A person being raised by a patient lift braces both knees against this cushion. It sits on a steel tray, 274 mm wide and 126 mm high, that leans 20 degrees. From the tray's centre, 6.6 mm holes lie 80 mm to each side and 35 mm above and below.

Two steel strips take the screws. Each is 250 x 18 x 6 mm, lies flat on the tray along a row of holes, and is tapped M6. Each also has five 7 mm holes spread along it. Screw tips may stand up to 4 mm past a strip.

The knees press with 400 N in all, and must not slide off sideways or feel the steel. Knee centres are about 160 mm apart. The surface is wiped with disinfectant after each user, so no cloth or open seams. One per machine, 1,000 a year.

A wipeable cushion without seams points to integral-skin polyurethane foam, moulded straight onto the two strips. The foam fills the strips' 7 mm holes, which keys it against sliding along the tray. As drawn, though, the holes are straight and the strips lie flush with the pad's back, so only adhesion holds the foam against a pull straight off the tray. Before the pad is made, each of the ten holes must be countersunk on the tray side, 11 mm wide and 2 mm deep, so that the foam sets in a head behind the steel.

The pad is 340 mm wide, 126 high and 66 deep. It reaches 33 mm past the tray on each side, which covers the tray's ends. Two upright hollows of 80 mm radius, 164 mm apart and 26 mm deep, hold the knees from sliding sideways. At the bottom of a hollow 40 mm of foam is left, so there are still 30 mm over the screw tips.

The sides taper 1.5 degrees both ways from a line 12 mm above the back, where the mould parts. The hollows' edges are rounded by 12 and 6 mm, and the back edge by 11 mm, so no sharp foam edge meets the leg.

The part in FreeCAD (millimetres):

```python
"""Knee pad."""

import math
import FreeCAD as App
import Part
from FreeCAD import Vector

plate = 6
knee_h = 126
knee_pad_d = 66
knee_pad_y = 170
knee_edge, hollow_y, hollow_r, hollow_d, knee_strips = 11, 82, 80, 26, (-35, 35)
strip_l, strip_w, strip_screws, strip_keys, strip_key_d = 250, 18, (-80, 80), (-110, -45, 0, 45, 110), 7
foam_draft = 1.5


def outline(z, inset=0):
    """The cushion's rounded outline at height z, drawn in by inset."""
    x, y = knee_pad_y - 16, knee_h / 2 - 16
    corners = [(-x, -y, 180), (x, -y, 270), (x, y, 0), (-x, y, 90)]
    arcs = [Part.makeCircle(16 - inset, Vector(u, v, z), Vector(0, 0, 1), a, a + 90) for u, v, a in corners]
    edges = []
    for arc, following in zip(arcs, arcs[1:] + arcs[:1]):
        start = arc.valueAt(arc.LastParameter)
        end = following.valueAt(following.FirstParameter)
        edges += [arc, Part.makeLine(start, end)]
    return Part.Wire(edges)


def make_strip_room():
    """The room that a moulded-in strip and the tips of its screws take in a pad."""
    strip = Part.makeBox(strip_l, strip_w, plate, Vector(-strip_l / 2, -strip_w / 2, 0))
    strip = strip.makeFillet(6, [e for e in strip.Edges if e.BoundBox.ZLength > plate / 2])
    for x in strip_keys:  # the foam keys into these
        strip = strip.cut(Part.makeCylinder(strip_key_d / 2, plate + 2, Vector(x, 0, -1)))
    tips = [Part.makeCone(6 / 2, 2.8, 4, Vector(x, 0, plate)) for x in strip_screws]
    return strip.multiFuse(tips).removeSplitter()


def knee_cushion():
    widest = knee_edge + 1
    slope = math.tan(math.radians(foam_draft))
    cushion = Part.makeLoft([outline(widest), outline(knee_pad_d, (knee_pad_d - widest) * slope)], True, True)
    for x in (-hollow_y, hollow_y):
        axis_start = Vector(x, -knee_h, knee_pad_d - hollow_d + hollow_r)
        cushion = cushion.cut(Part.makeCylinder(hollow_r, 2 * knee_h, axis_start, Vector(0, 1, 0)))

    # the hollows' top edges
    cushion = cushion.makeFillet(12, [
        e for e in cushion.Edges
        if e.BoundBox.XLength < 1
        and e.CenterOfMass.z > knee_pad_d - 1
        and abs(e.CenterOfMass.x) < knee_pad_y - 10
    ])
    # the rim: the fillet runs on from this end along the tangent edges
    cushion = cushion.makeFillet(6, [
        e for e in cushion.Edges
        if e.BoundBox.ZMin > knee_pad_d - 1 and e.BoundBox.XMax > knee_pad_y - 5
    ])

    base = Part.makeLoft([outline(0, widest * slope), outline(widest)], True, True)
    cushion = cushion.fuse(base).removeSplitter()
    return cushion.makeFillet(knee_edge, [e for e in cushion.Edges if e.CenterOfMass.z < 0.01])


pad = knee_cushion()
strip_room = make_strip_room()
for y in knee_strips:
    pad = pad.cut(strip_room.translated(Vector(0, y, 0)))

result = pad
Part.show(result)
```
